Please design the wall that forms the sides and bottom of a boat's petrol tank. Flat ends, a baffle and a top plate will be welded to it, and the top plate rests on two stringers and carries everything.

Datum is the stringers' top. Their inner faces are 452 mm apart. A keelson's top lies 349 below; from the keel the hull's inside rises at 19.6° to each side, and is 296 below datum at 220 off the centreline. The bay is 928 long, and 150 of it must stay free at the aft end for reaching a pump.

The finished tank should hold at least 80 litres, and let the pickup on the centreline draw nearly all of it. Expect slamming, salt air and constant vibration. Every weld is a possible leak. 12 a year.

Since each weld can leak, sides and bottom are one sheet with three bends; the only seams are at the ends and the top. I use 3 mm aluminium 5052, which folds, welds and stands salt air and petrol. Laser and press brake need no special tooling.

The bottom is a V of 20° a side, close to the hull's own slope. Fuel gathers on the centreline under the pickup, and the room above the keelson is used: the lowest point clears it by 9 mm.

The width is 440 mm, which leaves 6 at each stringer, so the tank hangs from its top and doesn't rub. The length is 764. Inside, that makes about 0.129 m² × 0.758 m = 98 litres. The bends have 3 mm inside radius, equal to the sheet, and the ends are cut to match.

The model, in build123d:

```python
"""Tank shell. The stringers' top, the brief's datum, is at z = 765; x = 0 is the middle of the tank's length."""

import math
from build123d import *

def tan(a):
    return math.tan(math.radians(a))


def rounded_outline(corners):
    """A face through corners (u, v) or (u, v, radius)."""
    with BuildSketch() as sketch:
        with BuildLine():
            Polyline(*[c[:2] for c in corners], close=True)
        make_face()
        for radius in sorted({c[2] for c in corners if len(c) > 2 and c[2]}):
            spots = [Vector(*c[:2]) for c in corners if len(c) > 2 and c[2] == radius]
            fillet([v for v in sketch.vertices() if any((Vector(v) - s).length < 1e-4 for s in spots)], radius)
    face = sketch.sketch.face()
    return face if face.normal_at().Z > 0 else -face


SOLE = 740
TANK_TOP = SOLE + 25  # the top of the two stringers that carry the tank
TANK = (2812, 3576)  # from and to, along the boat; behind it 158 stay open, for an arm to reach the pump and lift it out


def folded(plane, path, thickness, radius, length):
    """Bent sheet, centred on a plane. The path follows one face, and the metal lies to its left."""
    ways = [(Vector(*b) - Vector(*a)).normalized() for a, b in zip(path, path[1:])]
    lefts = [Vector(-w.Y, w.X) for w in ways]
    shifts = [lefts[0], *((a + b) / (1 + a.dot(b)) for a, b in zip(lefts, lefts[1:])), lefts[-1]]
    inner = [Vector(*p) + s * thickness for p, s in zip(path, shifts)]
    radii = [(0, 0), *((radius + thickness, radius) if a.cross(b).Z > 0 else (radius, radius + thickness) for a, b in zip(ways, ways[1:])), (0, 0)]
    with BuildPart() as sheet:
        with BuildSketch(plane):
            add(rounded_outline([(*p, r[0]) for p, r in zip(path, radii)] + [(p.X, p.Y, r[1]) for p, r in zip(inner, radii)][::-1]))
        extrude(amount=length / 2, both=True)
    return sheet.part


SHEET, SHEET_R = 3, 3
TANK_LENGTH = TANK[1] - TANK[0]
TANK_HALF = 220
TANK_KEEL = 425
TANK_RISE = 20
TANK_CHINE = TANK_KEEL + TANK_HALF * tan(TANK_RISE)
TANK_FOLD = (Plane.YZ, [(-TANK_HALF, TANK_TOP), (-TANK_HALF, TANK_CHINE), (0, TANK_KEEL), (TANK_HALF, TANK_CHINE), (TANK_HALF, TANK_TOP)], SHEET, SHEET_R, TANK_LENGTH)

result = folded(*TANK_FOLD)
```
